A hot-air duct has an open front, into which resistor trays slide. Below the lowest tray a gap remains, where the fan's air would escape. This part shuts it and carries the switch that proves the air flow.

- **Duct:** opening 796 mm wide, with flanges out to 428 mm on each side of its middle.
- **Gap:** from the deck up to the lowest tray's front, 60.5 mm above it. That front stands out 15 mm.
- **Switch:** a nipple M10 x 1 and a round body of 48 mm, screwed in from the front by turning the whole switch. Its probe must stand over a deck slot 330 mm off the middle, to the right in one duct and to the left in the other.
- **Load:** 700 Pa from inside at most.
- **Environment:** heat from the trays above, and rain that falls down the duct.
- **Quantity:** 80 a year.

The switch decides most of this strip. Its 48 mm body has to turn between the deck and the tray above, so the threaded hole sits at mid-height, 30 mm up. That leaves 6 mm below the body and 6.5 mm above.

The strip is 3 mm thick, which gives the M10 x 1 nipple three turns of thread without a nut behind. The air's push is only 700 x 0.796 x 0.06 = 33 N.

It is a flat piece of 852 x 60 mm with no folds. Turned back to front, it brings the hole from 330 mm right to 330 mm left, so one part serves both ducts. It stands on the deck and laps each flange by 28 mm, where it is welded.

The material is 304 stainless, laser cut, tapped and passivated. It needs no paint, which the trays' heat and the rain would attack.

CAD program (build123d, mm):

```python
"""Foot strip."""

from build123d import *

WIDTH = 2100
PLATE = 3
FITTING_Y = 130
BAY_Y = WIDTH / 2 - FITTING_Y
END_TUBE = 60
END_BAY_W = BAY_Y - END_TUBE / 2
CHAMBER_Y = BAY_Y - END_BAY_W / 2
DECK_Z = 1040
TRAY_FOOT = 1100
TRAY_FRONT_W = 852
STRIP_H = TRAY_FOOT - DECK_Z
PRESSURE_Y = 805
PRESSURE_THREAD = 10
PRESSURE_AT = (PRESSURE_Y - CHAMBER_Y, STRIP_H / 2)
LOW = (Align.CENTER, Align.CENTER, Align.MIN)
CUT = Mode.SUBTRACT
MIDDLE = [(0, 0)]


def block(w, h, z0, z1, at=MIDDLE, mode=Mode.ADD, r=0):
    """Rectangular pads or pockets from z0 up to z1."""
    with BuildSketch(Plane.XY.offset(z0)) as outline:
        with Locations(*at):
            RectangleRounded(w, h, r) if r else Rectangle(w, h)
    extrude(outline.sketch, z1 - z0, dir=(0, 0, 1), mode=mode)


def boss(d, z0, z1, at=MIDDLE, mode=Mode.ADD):
    with Locations(*[(x, y, z0) for x, y in at]):
        Cylinder(d / 2, z1 - z0, align=LOW, mode=mode)


def drill(d, z0, z1, at=MIDDLE):
    boss(d, z0, z1, at, CUT)


high = STRIP_H

with BuildPart() as p:
    block(TRAY_FRONT_W, high, -PLATE / 2, PLATE / 2, [(0, high / 2)])
    drill(PRESSURE_THREAD, -PLATE, PLATE, [PRESSURE_AT])

result = p.part
```
